The level top of this skin is the height datum for a 9 kg wafer pod, and it hides the plate that carries it. From the wafers' axis (x right, y back), 12 mm pins stand on it at (±115, 80) and (0, −120), their 8 mm spigots located in the plate, which reaches to x = ±162 and from y = −132 to 138; 24 mm nozzles move through it at (±141, 112), switch plungers at (±115, 55) and (24, −110), a 12 mm sensor fills (0, 0), and M5 levelling screws at (±140, −70) and (0, 108), with set screws 10 mm either side, are worked from above. Side sheets close it at x = ±166, and a 1.5 mm band is welded under its front edges; the station's head lies 30 mm below, slopes down at 30° from y = −126, and needs 2 mm clearance for levelling and for the air that the station's fan draws in, while the skin carries a 90 mm wide antenna over that slope, which ends at y = −235; four M3 screws at x = ±13 and ±33, y = −217, hold the antenna from below, and its lead passes through at (0, −219); the skin is wiped with alcohol, and 40 are needed yearly.

A datum that is wiped with alcohol wants a hard, rustless surface, so the skin is 1.5 mm 304 sheet, laser-cut, folded and polished. The plate beneath carries the load: the front pin's 90 × 80/200 = 36 N on 58 mm² of contact is only 0.6 MPa.

- **Two bends:** the rear skirt is 28 mm high, which leaves the 2 mm for levelling. The front bend lies 8 mm ahead of the head's, so that the skin's outer face keeps 30 mm from the slope too.
- **Tongue:** below a 40 mm full-width apron, only a 122 mm wide tongue runs on to the front, with 16 mm beside the antenna on each side.
- **Holes:** 8.4 mm at the pins, so that the plate alone locates them, and 26 mm at the nozzles, 1 mm clear all round. The levelling screws' heads sink into 11 mm holes, and 4 mm holes admit the key for the set screws.

CAD program (CadQuery, mm):

```python
"""Dock cover. Polished skin of the dock; its level top is the pod datum, and its apron and tongue slope with the console."""

import math
import cadquery as cq

NOSE_Y = -115
SHEET = 1.5
DECK_BEAM_YS = (50, 228)
BROW_Z = 807
HEAD_TOP = 870
SLOPE = 30
CREST_Y = NOSE_Y + (HEAD_TOP - BROW_Z) / math.tan(math.radians(SLOPE))
DATUM, POD_Y = 900, 120  # SEMI E15.1 load port: the wafers' axis lies 245 behind the tongue's tip, and the feet set the datum from 890 to 910
PINS = [(-115, 80), (115, 80), (0, -120)]
SPIGOT_D = 8
COVER_W, COVER_BACK, DOCK_H = 335, 142, DATUM - HEAD_TOP
APRON_END, TONGUE_END, TONGUE_W, TONGUE_R = 94, 6, 122, 8  # apron and tongue follow the console, and end so far up its slope
SKIRT_GAP = 2  # over the hood, for levelling and for the fan's air
COVER_X, COVER_CREST, SKIRT_H = COVER_W / 2 - SHEET, CREST_Y - DOCK_H * math.tan(math.radians(SLOPE / 2)) - POD_Y, DOCK_H - SKIRT_GAP
POSTS = [(x, DECK_BEAM_YS[0] - POD_Y) for x in (-140, 140)] + [(0, DECK_BEAM_YS[1] - POD_Y)]
POST_RECESS = (11, 2)
LEVELLER_OFF = 10
KEY_HOLE_D = 4
LEVELLERS = [(x + side * LEVELLER_OFF, y) for x, y in POSTS for side in (-1, 1)]
SEAT_SWITCHES = [(-115, 55), (115, 55), (24, -110)]
PRESENCE_D = 12
NOZZLES = [(-141, 112, 20), (141, 112, -20)]  # x, y, turn of inlet and outlet, under the two ports beside the pod's door
NOZZLE_D = 24
ANTENNA_AT = (0, 27)
ANTENNA_SCREWS = [(x, 11) for x in (-33, -13, 13, 33)]
ANTENNA_LEAD = (0, 9)
LEAD_HOLE_D = 10
CLEAR = {3: 3.4, 4: 4.5, 5: 5.5, 6: 6.6, 8: 9, 16: 17.5}
RIGHT = (1, 0, 0)
CONSOLE = cq.Plane((0, NOSE_Y, BROW_Z), RIGHT, (0, -math.sin(math.radians(SLOPE)), math.cos(math.radians(SLOPE))))
OUT = CONSOLE.zDir
APRON = cq.Plane(CONSOLE.origin + OUT * DOCK_H - cq.Vector(0, POD_Y, DATUM), RIGHT, OUT)


def around(centre, offsets):
    return [(centre[0] + dx, centre[1] + dy) for dx, dy in offsets]


def under_apron(up_slope, depth=0):
    point = APRON.toWorldCoords((0, up_slope, -depth))
    return point.y, point.z


COVER_SECTION = [(COVER_BACK, -SKIRT_H), (COVER_BACK, 0), (COVER_CREST, 0), under_apron(APRON_END)]
INNER_SECTION = [
    (COVER_BACK - SHEET, -SKIRT_H),
    (COVER_BACK - SHEET, -SHEET),
    (COVER_CREST + SHEET * math.tan(math.radians(SLOPE / 2)), -SHEET),
    under_apron(APRON_END, SHEET),
]

cover = (
    cq.Workplane("YZ")
    .workplane(offset=-COVER_X)
    .polyline(COVER_SECTION + INNER_SECTION[::-1])
    .close()
    .extrude(2 * COVER_X)
)
for section, radius in ((COVER_SECTION, 2 * SHEET), (INNER_SECTION, SHEET)):
    for y, z in section[1:3]:
        cover = cover.edges("|X").edges(cq.selectors.NearestToPointSelector((0, y, z))).fillet(radius)

tongue = (
    cq.Workplane(APRON)
    .moveTo(0, (TONGUE_END + APRON_END) / 2)
    .rect(TONGUE_W, APRON_END - TONGUE_END)
    .extrude(-SHEET)
    .faces("<Y")
    .edges("not |X")
    .fillet(TONGUE_R)
)
cover = cover.union(tongue)
for x in (-TONGUE_W / 2, TONGUE_W / 2):
    root = APRON.toWorldCoords((x, APRON_END, -SHEET / 2)).toTuple()
    cover = cover.edges(cq.selectors.NearestToPointSelector(root)).fillet(SHEET)

cover = (
    cover.copyWorkplane(cq.Workplane("XY"))
    .pushPoints([n[:2] for n in NOZZLES])
    .hole(NOZZLE_D + 2, SHEET)
    .pushPoints(PINS + SEAT_SWITCHES)
    .hole(SPIGOT_D + 0.4, SHEET)
    .pushPoints([(0, 0)])
    .hole(PRESENCE_D + 0.5, SHEET)
    .pushPoints(POSTS)
    .hole(POST_RECESS[0], SHEET)
    .pushPoints(LEVELLERS)
    .hole(KEY_HOLE_D, SHEET)
)
cover = (
    cover.copyWorkplane(cq.Workplane(APRON))
    .pushPoints(around(ANTENNA_AT, ANTENNA_SCREWS))
    .hole(CLEAR[3], SHEET)
    .pushPoints(around(ANTENNA_AT, [ANTENNA_LEAD]))
    .hole(LEAD_HOLE_D, SHEET)
)

result = cover
```
